This body joins foot, ballast and swivelling suction cassette of a pool cleaner. Origin on the floor, x rearward, mm. The pipe axis starts at z 33 and rises 45° rearward; s runs along it.

- Cassette, turning: radius 22 to s 31, 27.5 at s 67, 28 to s 179. Its wiper, radius 20.2, needs a seat at s -2.2.
- Threaded ring: radius 33.2, flange 36.5 above s 214; four 11 mm latches at s 178.5-183.3; two 6 mm keys to radius 34.6, down to s 200.
- Soft foot: grips a plate at z 30-33, half outline (-60, 27), (-18, 62), (31, 62), (56, 46), (55, 39), (72, 28); deck top z 36.
- Ballast case: between z 62 and 92, behind an arc through (129, 62), (143, 75), (152, 92); clamps a 1.2 mm lip at mid-plane.
- 40 N along the pipe, 6 N·m about it.
- Sun, chlorine; no trapped air.
- 50,000 yearly.

Trapped air would float the cleaner, so the body is an open leaf and not a shell: five level louvres, 30 mm apart, on a 2 mm middle web. The leaf draws to both sides from the middle plane, with 0.55° of draft, and two slides form the cassette's way and the underside, so one ASA injection moulding does the job. The plate for the foot leaves the foot's outline at one corner on each side: an edge from x 55 at y 39 out to x 56 at y 46 would be a 1 mm undercut, and lock the part in the side jaws. The plate's corner is therefore at (54.9, 46), and its mirror image likewise, which gives the edge 0.8° of draft; the foot's slot can stay, with 1.1 mm of room at that corner. ASA stands sunlight.

Two rings hold the cassette. A socket of 22.5 mm radius guides its nose with 0.3 to 0.5 mm of play, and ends in the wiper's seat. A collar of 33.4 mm bore radius, 150 mm further up, takes the threaded ring. This spacing resists a sideways pull of the hose.

Windows in the collar take the latches, at 10 N each for a 40 N pull. Two keyways take the torque, at 88 N each. Fillets of 1.3 mm join the collar to the louvres.

The deck is cored to 3 mm from below. The core stops short at the tail, so that the plate for the foot keeps a full root there.

The part in CadQuery (millimetres):

```python
"""Body."""

import math
import cadquery as cq

PIPE_ANGLE = 45
AXIS_HEIGHT = 33
DRAFT = 1.0
CORE_DRAFT = 0.5
PLAY = 0.3
PAD_OUTLINE = [(-66, 29), (-20, 68), (34, 68), (63, 48), (61, 40), (77.5, 28.5)]
DECK_OUTLINE = [(-49, 23), (-14, 52), (28, 52), (67, 27)]
TONGUE_OUTLINE = [(-60, 27), (-18, 62), (31, 62), (54.9, 46), (55, 39), (72, 28)]  # the foot's slot has its corner at x 56, which the side jaws couldn't draw
RECESS_OUTLINE = [(-49, 23), (-14, 52), (25, 52), (63, 27)]
DECK_Z, DECK_CROWN = 36, 0.2
DECK_WALL = 3
TONGUE_Z = (30, 33)
WALL, WEB_T, BAY_ROUND, EDGE_ROUND, ROOT_ROUND = 2.3, 2, 1, 0.8, 1.3
LEAF_REACH = 44
LEAF_DRAFT = 0.55
FRONT_LEG_X, FRONT_LEG_Z = -42, 42
FRONT_BAND = [(-62, FRONT_LEG_Z), (3, 158), (124, 212.5)]
NOTCH = (181.5, 155)
HORN = (226, 179)
REAR_BAND = [(218, 124), (203, 90.5), (162, 54), (130, 46), (90, 42), (50, 41)]
LOUVRES, LOUVRE_Z, LOUVRE_PITCH = 5, 62, 30
POCKET_WALL = [(129, 62), (143, 75), (152, 92)]
SPINE = [(-54.5, 56), (-56, 95), (-3, 167), (50, 203.5), (80, 201.5)]
SPINE_T, SPINE_BLEND = 3.6, 2.5
WEB_GAP = 46
FLANK_OFFSETS = [-120, -60, 0, 60, 120]
FLANK_ROWS = {-50: [16, 18, 21, 22, 21], 10: [21, 25, 28, 27, 25], 70: [21, 28, 34, 34, 31],
              130: [21, 31, 39, 38, 34], 190: [18, 30, 40, 40, 37], 270: [12, 22, 37, 39, 37]}
SOCKET_R, SOCKET_TOP = 25.7, 23
SOCKET_BORE, SOCKET_FOOT = 22.5, -45
SEAT_R, SEAT_S = 16.5, (-5, -2.2)
COLLAR_R, COLLAR_S = 36.2, (175, 214)
COLLAR_BORE = 33.4
LOUVRE_HOLES = [(24.2, SOCKET_TOP), (26.5, 42), (31, 62), (32.5, 110)]
LATCH_W = 11
LATCH_S = (178.5, 183.3)
KEY_W, KEY_R, KEY_S = 6, 34.6, 200
COVER_LIP = 1.2
COVER_FACE = (160, -28.5, 83)
INSERT_R = 36.5
AXIS = cq.Location((0, 0, AXIS_HEIGHT), (0, 1, 0), 90 - PIPE_ANGLE)
# The middle plane with its y along the pipe axis, for half sections (r, s)
SECTION = cq.Plane(
    origin=(0, 0, AXIS_HEIGHT),
    xDir=(math.sin(math.radians(PIPE_ANGLE)), 0, -math.cos(math.radians(PIPE_ANGLE))),
    normal=(0, -1, 0),
)


def lean(depth, angle=CORE_DRAFT):
    return depth * math.tan(math.radians(angle))


def on_axis(s, across=0.0, y=0.0):
    """The point at station s, so far across the pipe axis toward the front band."""
    return cq.Vector((AXIS * cq.Location((-across, y, s))).toTuple()[0])


def revolved(points):
    """A half section (r, s) turned round the pipe axis."""
    return cq.Workplane(SECTION).polyline(points).close().revolve()


def both_sides(part):
    """The far half of a part, with its mirror image on the near side."""
    far = cq.Workplane().box(1000, 500, 1000, centered=(True, False, True))
    return part.intersect(far).mirror("XZ", union=True)


def plan(half, z, grow=0.0):
    """A symmetric outline at height z. Its ends are a shallow V, as draft across the middle plane."""
    (x0, y0), (x1, y1) = half[0], half[-1]
    points = [(x0 - lean(y0, LEAF_DRAFT), 0), *half, (x1 + lean(y1, LEAF_DRAFT), 0), *[(x, -y) for x, y in half[::-1]]]
    outline = cq.Wire.makePolygon([cq.Vector(x, y, z) for x, y in points], close=True)
    return outline.offset2D(grow, "intersection")[0] if grow else outline


def leaf_outline():
    """The leaf's outside on the middle plane: front leg and band, top plate, horn, rear band and leg."""
    foot_z, leg_x = TONGUE_Z[0] - 4, REAR_BAND[-1][0]
    outline = (
        cq.Workplane()
        .moveTo(leg_x, foot_z)
        .lineTo(FRONT_LEG_X, foot_z)
        .lineTo(FRONT_LEG_X, FRONT_LEG_Z)
        .lineTo(*FRONT_BAND[0])
        .threePointArc(*FRONT_BAND[1:])
        .lineTo(*NOTCH)
        .lineTo(*HORN)
        .threePointArc(*REAR_BAND[:2])
    )
    for point in REAR_BAND[2:]:
        outline = outline.tangentArcPoint(point, relative=False)
    leaf = cq.Face.makeFromWires(outline.close().val())
    for corner, radius in ((FRONT_BAND[0], 7), (FRONT_BAND[-1], 2), (HORN, 4), (NOTCH, 1), ((FRONT_LEG_X, FRONT_LEG_Z), 1), (REAR_BAND[-1], 1)):
        nearest = min(leaf.Vertices(), key=lambda v: (v.Center() - cq.Vector(*corner)).Length)
        leaf = leaf.fillet2D(radius, [nearest])
    return leaf.outerWire()


def bays():
    """The openings between the louvres as they are at LEAF_REACH from the middle plane; the first is the weight's pocket."""
    arc = cq.Edge.makeThreePointArc(*[cq.Vector(x, z) for x, z in POCKET_WALL])
    centre, half = arc.arcCenter(), (WALL - 0.2) / 2 / arc.radius()
    outer = [centre + (cq.Vector(x, z) - centre) * (1 + half) for x, z in POCKET_WALL]
    inner = [centre + (cq.Vector(x, z) - centre) * (1 - half) for x, z in POCKET_WALL]
    wall = (
        cq.Workplane()
        .moveTo(outer[0].x, outer[0].y)
        .threePointArc(outer[1], outer[2])
        .lineTo(inner[2].x, inner[2].y)
        .threePointArc(inner[1], inner[0])
        .close()
        .val()
    )
    sketch = (
        cq.Sketch()
        .face(leaf_outline().offset2D(-WALL - lean(LEAF_REACH, LEAF_DRAFT), "arc")[0])
        .push([(0, LOUVRE_Z + k * LOUVRE_PITCH) for k in range(LOUVRES)])
        .rect(4 * HORN[0], WALL, mode="s")
        .reset()
        .face(wall, mode="s")
        .push([(0, DECK_Z - DECK_WALL / 2 - 10)])
        .rect(4 * HORN[0], 20, mode="s")
        .reset()
    )
    cover = cq.Vertex.makeVertex(COVER_FACE[0], COVER_FACE[2], 0)
    return sorted(sketch.faces().vals(), key=lambda face: face.distance(cover))


def rounded(face, radius):
    """The outline with its corners and tips rounded."""
    return face.outerWire().offset2D(-radius, "intersection")[0].offset2D(radius, "arc")[0]


def tapered(outline, start, end, angle):
    """An outline (x, z) drawn at y = start and shrinking by its draft on the way to y = end."""
    solid = cq.Solid.extrudeLinear(cq.Face.makeFromWires(outline), cq.Vector(0, 0, abs(end - start)), angle)
    placed = solid.moved(cq.Location(cq.Plane.XZ()))
    return (placed if end < start else placed.mirror("XZ")).translate(cq.Vector(0, start, 0))


def flanks():
    """The lens that the leaf's edges lie on: widest round the cassette, slim at nose and tail."""
    sections = []
    for s, widths in FLANK_ROWS.items():
        near = [on_axis(s, t, -w) for t, w in zip(FLANK_OFFSETS, widths)]
        far = [on_axis(s, t, w) for t, w in zip(FLANK_OFFSETS, widths)]
        sections.append(cq.Wire.assembleEdges([
            cq.Edge.makeSpline(near, parameters=FLANK_OFFSETS),
            cq.Edge.makeLine(near[-1], far[-1]),
            cq.Edge.makeSpline(far[::-1], parameters=FLANK_OFFSETS),
            cq.Edge.makeLine(far[0], near[0]),
        ]))
    return cq.Solid.makeLoft(sections)


def deck_step(outline, top):
    """One step of the deck, crowned by its draft."""
    reach = PAD_OUTLINE[1][1]
    edge = top - lean(reach, LEAF_DRAFT)
    crown = (
        cq.Workplane("YZ")
        .polyline([(-reach, 0), (reach, 0), (reach, edge), (0, top), (-reach, edge)])
        .close()
        .extrude(100, both=True)
    )
    return cq.Workplane().add(plan(outline, TONGUE_Z[0])).toPending().extrude(10).intersect(crown)


def insert_keys(play, top):
    """Two keys take the hand nut's torque from the insert into the collar."""
    return (
        cq.Workplane(cq.Plane(AXIS * cq.Location((0, 0, top))))
        .pushPoints([(KEY_R - 1.25, 0), (1.25 - KEY_R, 0)])
        .rect(2.5 + 2 * play, KEY_W + 2 * play)
        .extrude(KEY_S - 2 * play - top, taper=CORE_DRAFT)
    )


def body_bore():
    """The way of the cassette: seat, socket, the holes in the louvres, collar, and the seat of the insert's flange."""
    seat, free = COLLAR_S[1], 80
    profile = [(SEAT_R, SEAT_S[0]), (SEAT_R + 0.3, SEAT_S[1]), (SOCKET_BORE - lean(SOCKET_TOP), SEAT_S[1]), (SOCKET_BORE, SOCKET_TOP - 1), (SOCKET_BORE + 0.8, SOCKET_TOP), *LOUVRE_HOLES,
               (COLLAR_BORE - lean(seat - 165), 165), (COLLAR_BORE, seat), (INSERT_R + PLAY, seat), (INSERT_R + PLAY + lean(free), seat + free)]
    return revolved([(0, SEAT_S[0]), *profile, (0, seat + free)]).union(insert_keys(0.2, seat + 1))


def body_mouth():
    """The socket's inside below the seat."""
    return revolved([(0, SEAT_S[0]), (SOCKET_R - 3.8, SEAT_S[0]), (SOCKET_R - 3.3, SOCKET_FOOT), (0, SOCKET_FOOT)])


def deck_recess():
    """The deck is cored out from below, along the pipe axis as the mouth is. At the tail it stops short, to leave the tongue a full root."""
    depth = DECK_Z - DECK_WALL - TONGUE_Z[0]
    low = plan(RECESS_OUTLINE, TONGUE_Z[0], -DECK_WALL)
    high = plan(RECESS_OUTLINE, TONGUE_Z[0] + depth, -DECK_WALL - 0.3).translate(cq.Vector(lean(depth, 90 - PIPE_ANGLE), 0, 0))
    foot = SOCKET_TOP - 3
    cone = revolved([(0, foot), (SOCKET_R + 0.9, foot), (SOCKET_R + 4, foot + 30), (0, foot + 30)])
    return cq.Workplane(obj=cq.Solid.makeLoft([low, high], True)).cut(cone)


def spine():
    """The fin along the front band, with a round back and a blend at its root."""
    points = [cq.Vector(x, 0, z) for x, z in SPINE]
    back = cq.Edge.makeThreePointArc(*points[1:4])
    outline = cq.Face.makeFromWires(cq.Wire.assembleEdges([
        cq.Edge.makeTangentArc(points[1], back.tangentAt(0) * -1, points[0]),
        back,
        cq.Edge.makeTangentArc(points[3], back.tangentAt(1), points[4]),
        cq.Edge.makeThreePointArc(points[-1], cq.Vector(FRONT_BAND[1][0] + 1, 0, FRONT_BAND[1][1] - 1), points[0]),
    ]))

    def plate(half):
        return cq.Solid.extrudeLinear(outline.translate(cq.Vector(0, half, 0)), cq.Vector(0, -2 * half, 0))

    band = cq.Edge.makeThreePointArc(*[cq.Vector(x, 0, z) for x, z in FRONT_BAND])
    radius = band.radius()
    toe, flank, top = SPINE_T / 2 + SPINE_BLEND, SPINE_T / 2 - 0.1, radius + SPINE_BLEND
    blend = (
        cq.Workplane("XY", origin=band.arcCenter().toTuple())
        .moveTo(radius - 0.5, -toe)
        .lineTo(radius - 0.15, -toe)
        .radiusArc((top, -flank), 1.3 * SPINE_BLEND)
        .lineTo(top, flank)
        .radiusArc((radius - 0.15, toe), 1.3 * SPINE_BLEND)
        .lineTo(radius - 0.5, toe)
        .close()
        .revolve()
        .intersect(cq.Workplane(obj=plate(2 * toe).translate(cq.Vector(0.8, 0, -0.8))))
    )
    fin = cq.Workplane(obj=plate(SPINE_T / 2))
    arcs = sorted(fin.edges("%CIRCLE").vals(), key=lambda e: e.Length())[:-2]
    return fin.newObject(arcs).fillet(SPINE_T / 2 - 0.3).union(blend)


def louvre(k, grow):
    """The plate of louvre k as its draft runs on the far side, so much thicker on each face."""
    level = LOUVRE_Z + k * LOUVRE_PITCH
    half = [(y, WALL / 2 + grow + lean(LEAF_REACH - y, LEAF_DRAFT)) for y in (-LEAF_REACH, LEAF_REACH)]
    return (
        cq.Workplane("YZ")
        .polyline([*[(y, level + z) for y, z in half], *[(y, level - z) for y, z in half[::-1]]])
        .close()
        .extrude(HORN[0], both=True)
    )


def latch_windows():
    """The windows for the insert's latches. Those at the front and the rear are formed from the sides, the front one above the top louvre."""
    height, middle = LATCH_S[1] - LATCH_S[0], sum(LATCH_S) / 2
    far_side = (
        cq.Workplane(SECTION)
        .workplane(offset=-COLLAR_R - 1)
        .moveTo(0, middle)
        .rect(LATCH_W + 1, height + 0.3)
        .extrude(6, taper=DRAFT)
    )
    front_and_rear = (
        cq.Workplane(SECTION)
        .workplane(offset=-24)
        .pushPoints([(side * (COLLAR_R - 1.5), middle) for side in (-1, 1)])
        .rect(5.3, height + 0.6)
        .extrude(24, taper=LEAF_DRAFT)
    )
    return far_side.union(front_and_rear).cut(louvre(LOUVRES - 1, 0.1)).mirror("XZ", union=True)


def socket():
    """The socket for the cassette's nose, with the fillet in which it meets the deck. Below its seat it ends at the deck's underside."""
    radius, rim, reach = lambda s: SOCKET_R - lean(SOCKET_TOP - s), SOCKET_TOP - 0.8, SOCKET_R + 2.4
    heel, back = on_axis(SEAT_S[0], (TONGUE_Z[0] - on_axis(SEAT_S[0]).z) / math.cos(math.radians(PIPE_ANGLE))), on_axis(SEAT_S[0], -60)
    deck = [(y, DECK_Z + DECK_CROWN - 0.04 - lean(y, LEAF_DRAFT)) for y in (-LEAF_REACH, LEAF_REACH)]
    slab = (
        cq.Workplane("YZ")
        .polyline([*deck, (LEAF_REACH, DECK_Z - DECK_WALL / 2), (-LEAF_REACH, DECK_Z - DECK_WALL / 2)])
        .close()
        .extrude(HORN[0], both=True)
    )
    tube = revolved([(0, SOCKET_FOOT), *[(radius(s), s) for s in (SOCKET_FOOT, -SOCKET_FOOT)], (0, -SOCKET_FOOT)]).union(slab)
    tube = tube.edges("%ELLIPSE").filter(lambda e: e.Center().z > DECK_Z - 1).fillet(ROOT_ROUND)
    below = (
        cq.Workplane("XZ")
        .polyline([(-90, heel.z), (heel.x, heel.z), (back.x, back.z), (back.x, -60), (-90, -60)])
        .close()
        .extrude(LEAF_REACH, both=True)
    )
    return (
        both_sides(tube)
        .intersect(revolved([(0, SOCKET_FOOT - 1), (reach, SOCKET_FOOT - 1), (reach, rim - 0.6), (SOCKET_BORE, SOCKET_TOP), (0, SOCKET_TOP)]))
        .cut(below)
    )


def collar():
    """The collar round the thread insert, with the fillets in which it meets the two upper louvres and the top plate."""
    low, top, reach = COLLAR_S[0], COLLAR_S[1] - 1, COLLAR_R + 2.3
    plate, root, cove_r = top - WALL / 2, COLLAR_R - 0.04, ROOT_ROUND + 0.3
    cove = (
        cq.Workplane(SECTION)
        .moveTo(0, plate - 3)
        .lineTo(root, plate - 3)
        .lineTo(root, plate - cove_r)
        .tangentArcPoint((root + cove_r, plate), relative=False)
        .lineTo(reach - 0.3, plate)
        .lineTo(COLLAR_R, top - 0.3)
        .lineTo(0, top - 0.3)
        .close()
        .revolve()
    )
    tube = (
        cq.Workplane(cq.Plane(AXIS))
        .circle(COLLAR_R)
        .extrude(2 * low)
        .union(louvre(LOUVRES - 2, -0.04))
        .union(louvre(LOUVRES - 1, -0.04))
        .edges("%ELLIPSE")
        .fillet(ROOT_ROUND)
    )
    return (
        both_sides(tube)
        .intersect(revolved([(0, low - 0.6), (COLLAR_BORE - 1, low - 0.6), (reach, low + 0.35), (reach, top), (0, top)]))
        .union(cove)
    )


def make_body():
    gap = [(SOCKET_TOP - 2, 0), (SOCKET_TOP - 2, WEB_GAP), (COLLAR_S[0] + 1, WEB_GAP), (COLLAR_S[0] + 1, -WEB_GAP), (SOCKET_TOP + 36, -WEB_GAP), (SOCKET_TOP - 2, -7)]
    near, far = [tapered(leaf_outline(), 0, side * LEAF_REACH, LEAF_DRAFT) for side in (-1, 1)]
    openings = [tapered(rounded(bay, BAY_ROUND), side * LEAF_REACH, 0, LEAF_DRAFT) for bay in bays() for side in (-1, 1)]
    leaf = cq.Workplane(obj=near).union(cq.Workplane(obj=far))
    body = cq.Workplane(obj=leaf.val().cut(*openings)).clean().intersect(cq.Workplane(obj=flanks()))
    for side in (0, -1):
        freeform = [face for face in body.faces().vals() if face.geomType() == "BSPLINE"]
        largest = sorted(freeform, key=lambda face: face.Area())[-2:]
        flank = sorted(largest, key=lambda face: face.Center().y)[side]
        body = body.newObject(flank.Edges()).fillet(EDGE_ROUND)
    # The middle web stands back from the cassette, and leaves a lip round the weight's pocket.
    web = (
        cq.Sketch()
        .face(leaf_outline().offset2D(-WALL / 2, "arc")[0])
        .face(cq.Wire.makePolygon([cq.Vector(on_axis(s, t).x, on_axis(s, t).z, 0) for s, t in gap], close=True), mode="s")
        .face(pocket_outline(COVER_LIP), mode="s")
    )
    above = cq.Workplane(origin=(0, 0, DECK_Z - 1)).box(1000, 1000, 1000, centered=(True, True, False))
    return (
        body
        .union(cq.Workplane("XZ", origin=(0, WEB_T / 2, 0)).placeSketch(web).extrude(WEB_T))
        .union(spine())
        .intersect(above)
        .union(deck_step(DECK_OUTLINE, DECK_Z + DECK_CROWN))
        .union(deck_step(TONGUE_OUTLINE, TONGUE_Z[1]))
        .cut(deck_recess())
        .union(socket())
        .union(collar())
        .cut(latch_windows())
        .cut(body_bore())
        .cut(body_mouth())
    )


def pocket_outline(inset):
    """The weight's pocket on the middle plane, so much smaller all round."""
    return bays()[0].outerWire().offset2D(-lean(LEAF_REACH, LEAF_DRAFT) - inset, "intersection")[0]


result = make_body()
```
